On the upright axis of a small gantry, a guide rail and a bearing block are screwed to an aluminium beam. Please design what gives their screws a thread inside the beam.

The beam has a slot 8.4 mm wide and 4.4 mm deep, behind lips 1.5 mm thick with a 4.5 mm mouth. It is 230 mm long and open only at its ends, which plates close later. From the motor end, M4 x 10 screws come at 29 and 38.5 mm (block) and at 60, 100, 140, 180 and 220 mm (rail). Their heads seat 4.5 mm above the lips at the block and 4 mm above them at the rail. The slot's floor has a groove 1 mm deep for screw tips.

If the axis jams, one block screw pulls with about 1.4 kN. Nobody can reach into the slot once the rail is on. 200 a year.

Seven loose nuts would have to be found blind under the rail, so all seven threads go into one strip. It is S235 flat bar, 8 x 4 mm, sawn, drilled and tapped M4 right through.

The strip is 229 mm long, 0.5 mm short at each end. The fitter can therefore set it by the beam's ends, and the strip never holds a plate off the beam. Once the plates are on, they keep every thread within 0.5 mm of its place, even with the screws out. Its width leaves 0.4 mm of play in the slot, enough to slide in from the end.

The lips can't hold an M4 thread, since their mouth is 4.5 mm wide; 4 mm of steel gives nearly six turns. At 1.4 kN, counting half the thread's length as metal, the shear is 1,400 / (π x 4 x 2) = 56 MPa. The block's screws end level with the strip. The rail's go 0.5 mm past it, into the room for tips.

The part in CadQuery (millimetres):

```python
"""Lift nut strip."""

import cadquery as cq

LIFT_L = 230
STRIP_W = 8
STRIP_T = 4
STRIP_SHORT = 0.5
RAIL_PITCH = 40
RAIL_CBORE = 8
MOTOR_RAIL_END = 10
SUPPORT_X = 54.5
SUPPORT_SCREWS = (-25.5, -16)


def rail_holes(start, length, end):
    """Rail screws, counted back from the end plate."""
    return [length - end - k * RAIL_PITCH for k in range(int((length - end - start - RAIL_CBORE / 2) // RAIL_PITCH) + 1)]


SUPPORT_HOLES = [SUPPORT_X + x for x in SUPPORT_SCREWS]
LIFT_HOLES = rail_holes(SUPPORT_X, LIFT_L, MOTOR_RAIL_END)
length = LIFT_L
holes = LIFT_HOLES + SUPPORT_HOLES
thickness = STRIP_T

result = (
    cq.Workplane("XY")
    .box(length - 2 * STRIP_SHORT, STRIP_W, thickness, centered=(False, True, False))
    .translate((STRIP_SHORT, 0, 0))
    .faces(">Z")
    .workplane(origin=(0, 0, 0))
    .pushPoints([(x, 0) for x in holes])
    .hole(4)
)
```
